An upright heated bar seals the edge of a film. It hangs on two studs, but the swinging arm that moves it is too low to hold them both. Design the piece between arm and bar. Heights are from the arm's middle.

- Arm: 40 high, flat inner face, with two level slots 6 wide at ±12.5. M5 screws come through them from outside, so that the bar can be shifted along the arm.
- Bar: copper, up to 150 °C, 18 wide. Its 6 mm studs stand at ±40 and must be free to slide through and to spread as the bar warms.
- The bar's back is 40 from the arm's face; this piece may take up to 10 of that.
- Load toward the arm: 300 N at the lower stud, 85 N at the upper, about 20 times a minute.
- Two arms per machine, 600 a year.

What is needed is a short beam across the arm: a flat plate 22 x 100 x 6, laser cut from S235 and blackened. It reaches 10 beyond each stud.

The arm's screws come from outside, so the plate is tapped M5 at ±12.5 and needs no nuts on the hot side. Six millimetres gives those threads more than their own diameter.

The stud holes are 6.5. Copper grows about 80 x 0.000017 x 130 = 0.18 mm between the studs, and the half millimetre of play takes that without jamming.

For strength, take the 300 N at 27.5 from the nearer screw, ignoring the arm's support: 8,250 N mm. Beside a screw hole 17 x 6 mm is left, a section modulus of 102 mm³, so the stress is 81 MPa at worst. That is about a third of the steel's yield.

CAD program (build123d, mm):

```python
"""Bar carrier."""

from build123d import *

X, Y, Z, ZERO = Vector(1, 0, 0), Vector(0, 1, 0), Vector(0, 0, 1), Vector(0, 0, 0)
CUT = Mode.SUBTRACT
BAR_STUD_PITCH = 80
CARRIER_W, CARRIER_H, CARRIER_T, CARRIER_PITCH = 22, 100, 6, 25
STUD_HOLE = 6.5


def place(at, way=Z, across=None):
    """A frame at a point, its z along way and its x along across."""
    return Location(Plane(at, x_dir=across or (Y if abs(way.X) > 0.99 else X), z_dir=way))


def places(points, way=Z, across=None):
    return [place(point, way, across) for point in points]


def about(size):
    return -size / 2, size / 2


def drill(d, depth, points, way=Z):
    with Locations(*places(points, way)):
        Cylinder(d / 2, depth, align=(Align.CENTER, Align.CENTER, Align.MIN), mode=CUT)


def pad(length, width, height, radius=0, frame=Location(), mode=Mode.ADD, taper=0):
    """A rectangle with round corners, raised from a frame."""
    with BuildSketch(Plane(frame)) as outline:
        if 2 * radius >= min(length, width):
            SlotOverall(max(length, width), min(length, width), rotation=90 * (width > length))
        elif radius:
            RectangleRounded(length, width, radius)
        else:
            Rectangle(length, width)
    extrude(outline.sketch, height, dir=Plane(frame).z_dir, taper=taper, mode=mode)


with BuildPart() as carrier:
    pad(CARRIER_W, CARRIER_H, CARRIER_T, 5, place(ZERO, Y))
    drill(STUD_HOLE, CARRIER_T, [(0, 0, z) for z in about(BAR_STUD_PITCH)], Y)
    drill(5, CARRIER_T, [(0, 0, z) for z in about(CARRIER_PITCH)], Y)

result = carrier.part
```
